- Holds a two-pole high-voltage jack, 1,000 V RMS, inside the round metal housing of an ultrasonic converter.
- Datum: a step in the housing, facing forward. The bore is 36 mm behind it and 37 mm ahead of it. The part goes in from the front.
- An M3 set screw with a 2.3 mm tip holds it, 3 mm ahead of the step, 120° round from the cable socket, anticlockwise as seen from the front.
- Jack: snaps into a window 10 × 5.5 mm with 1.5 mm corners, in a wall 7 mm thick. Its centre is 11.5 mm off the axis, opposite the socket.
- A vibrating bolt head starts 7.9 mm ahead of the step and must not be touched.
- Cooling air flows forward past this part, then through a gap of 57 mm².
- Load: only the push and pull of the plug.
- 400 a year.

This is a small insulating wall with a place for the jack, so I turn it from phenolic rod. Phenolic insulates, stays stiff when warm and needs no mould.

The jack asks for a 7 mm wall. I put 1 mm of it behind the step as a pilot of 35.8 mm diameter, and 6 mm ahead at 36.8 mm. The shoulder between them finds the step, and the front face stays 1.9 mm short of the bolt head.

A 12 mm hole in the middle passes the air. The narrowest way out is between its rim and the bolt head, π × 12 × 1.9 = 72 mm². That is still more than the gap downstream, so the holder doesn't choke the flow. Between hole and jack window 2.75 mm of wall remains.

The window is milled. A drilled dimple, 3.2 mm wide, takes the set screw's tip, which fixes the angle as well as the position and so keeps the jack opposite the socket.

The part in build123d (millimetres):

```python
"""Lead holder."""

import math
from build123d import *

POINT = math.tan(math.radians(31))  # length of a drill's point for each mm of its radius
EDGE = 0.3  # broken edge
LEAD = 0.5  # lead-in chamfer
TUBE_BORE, CHAMBER_D = 36, 37  # behind and ahead of the lead holder's step
HOLDER_T = 6
HOLDER_PILOT_L = 1
HOLDER_PLAY = 0.2
HOLDER_AIR_D = 12
HOLDER_SCREW_ANGLE = 120
HOLDER_DIMPLE_D = 3.2
HOLDER_DIMPLE_R = 17.4
WINDOW_W = 10
WINDOW_H = 5.5
WINDOW_CORNER = 1.5
WINDOW_R = 11.5
DOWN = (Align.CENTER, Align.CENTER, Align.MAX)
CUT = Mode.SUBTRACT


def half_section(*points):
    """Half of a turned piece's section, from (diameter, z) corners."""
    with BuildSketch(Plane.XZ, mode=Mode.PRIVATE) as half:
        Polygon(*[(d / 2, z) for d, z in points], align=None)
    return half.sketch


def facing(origin, outward, across=None):
    """A place on a face, with z pointing out of the metal."""
    return Plane(origin, x_dir=across, z_dir=outward).location


def radial(angle, radius, z):
    """A place on a round face, the angle counted from +y; x lies along the centreline."""
    return Rot(0, 0, angle) * facing((0, radius, z), (0, 1, 0), (0, 0, 1))


def drilled_hole(d, depth):
    """A blind hole that ends in the drill's point, at the current places."""
    Cylinder(d / 2, depth, align=DOWN, mode=CUT)
    with Locations((0, 0, -depth)):
        Cone(0, d / 2, d / 2 * POINT, align=DOWN, mode=CUT)


def window_outline(play=0):
    with BuildSketch(mode=Mode.PRIVATE) as outline:
        RectangleRounded(WINDOW_W - play, WINDOW_H - play, WINDOW_CORNER)
    return outline.sketch


holder_d, pilot_d = CHAMBER_D - HOLDER_PLAY, TUBE_BORE - HOLDER_PLAY
with BuildPart() as holder:
    revolve(half_section(
        (HOLDER_AIR_D, -HOLDER_PILOT_L), (pilot_d - 2 * LEAD, -HOLDER_PILOT_L), (pilot_d, LEAD - HOLDER_PILOT_L), (pilot_d, 0), (holder_d, 0),
        (holder_d, HOLDER_T - EDGE), (holder_d - 2 * EDGE, HOLDER_T), (HOLDER_AIR_D, HOLDER_T)), Axis.Z)
    extrude(Pos(0, -WINDOW_R) * window_outline(), HOLDER_T, both=True, mode=CUT)
    with Locations(radial(HOLDER_SCREW_ANGLE, CHAMBER_D / 2, HOLDER_T / 2)):
        drilled_hole(HOLDER_DIMPLE_D, CHAMBER_D / 2 - HOLDER_DIMPLE_R)

result = holder.part
```
